Charging current of 30 A has to get from a cable to a copper contact on the far side of a nylon block, and the screw that holds the contact must stay tight for years.

The nylon is 6.5 thick there, with a hole of 12.8. The contact lies flat on its outer face and has an M6 thread. On the inner face comes a ring terminal with a palm 10 wide, then the M6 screw, which passes through everything. Nylon creeps under steady pressure and softens when warm, so neither clamping force nor current may depend on it.

The place is indoors, but wiped with wet cloths from outside. Each robot has two contacts, which makes 300 a year.

A metal bush through the nylon takes both jobs. Terminal, bush and contact form one metal stack under the screw, and the nylon only lies between flange and contact.

The barrel is 12 across, which leaves 0.4 all round in the hole, and 6.9 long, 0.4 more than the nylon. Its bore of 6.6 clears the screw. That leaves 79 mm² of metal, so 30 A flows at 0.4 A/mm² and warms nothing. At the chamfered end 68 mm² remain; a clamping force of 6 kN presses there with 88 MPa, which brass stands.

A flange, 18 across and 1.5 thick, catches on the nylon's inner face and gives the terminal's palm a full seat.

The extra 0.4 keeps the screw's force off the nylon. Sintered nylon can come out 0.3 thicker, and with a barrel of 6.5 the contact then rests on nylon instead of brass: to squeeze the 126 mm² under the flange by only 0.2 takes about 6 kN, the screw's whole force, and creep then lets it go. At 6.9 metal always meets metal, provided that the length is turned to +0.1 and −0: the usual ±0.2 could leave 6.7, less than the thickest nylon's 6.8. The contact then has 0.1 to 0.8 of play in the block, which it can bear.

Free-cutting brass is turned, drilled and parted from bar in one go. Nickel plating keeps the joint faces from tarnishing in the damp.

The model, in build123d:

```python
"""Contact sleeve. Takes the screw's force and the current from the cable's terminal to the contact, so that neither passes through nylon."""

from build123d import *

SKIN = 1.5  # sheet wall in front of the nylon block; the nylon's two faces are measured from its outer face
CLEAR = {2: 2.1, 3: 3.4, 4: 4.5, 5: 5.5, 6: 6.6, 8: 9}


def outline(points):
    """A flat outline; a third number rounds that corner."""
    if sum(a[0] * b[1] - b[0] * a[1] for a, b in zip(points, points[1:] + points[:1])) < 0:
        points = points[::-1]
    with BuildSketch() as flat:
        Polygon(*[p[:2] for p in points], align=None)
        for x, y, *r in points:
            if r:
                fillet(flat.vertices().sort_by_distance((x, y, 0))[0], r[0])
    return flat.sketch


def turned(profile):
    """A round body about z from its half section of (radius, z) points."""
    with BuildPart() as body:
        revolve(Plane.XZ * outline(profile), Axis.Z)
    return body.part


CONTACT_BACK = -SKIN - 8
CONTACT_SEAT = -3
CONTACT_SLEEVE_D, CONTACT_FLANGE = 12, (18, 1.5)
CONTACT_PROUD = 0.4  # barrel beyond the nylon, which can come out 0.3 thicker; its length is turned to +0.1 and -0

bore, r, rim, long = CLEAR[6] / 2, CONTACT_SLEEVE_D / 2, CONTACT_FLANGE[0] / 2, CONTACT_SEAT - CONTACT_BACK + CONTACT_PROUD
with BuildPart() as sleeve:
    add(turned([(bore, -CONTACT_FLANGE[1]), (rim, -CONTACT_FLANGE[1]), (rim, 0), (r, 0), (r, long - 0.3), (r - 0.3, long), (bore, long)]))

result = sleeve.part
```
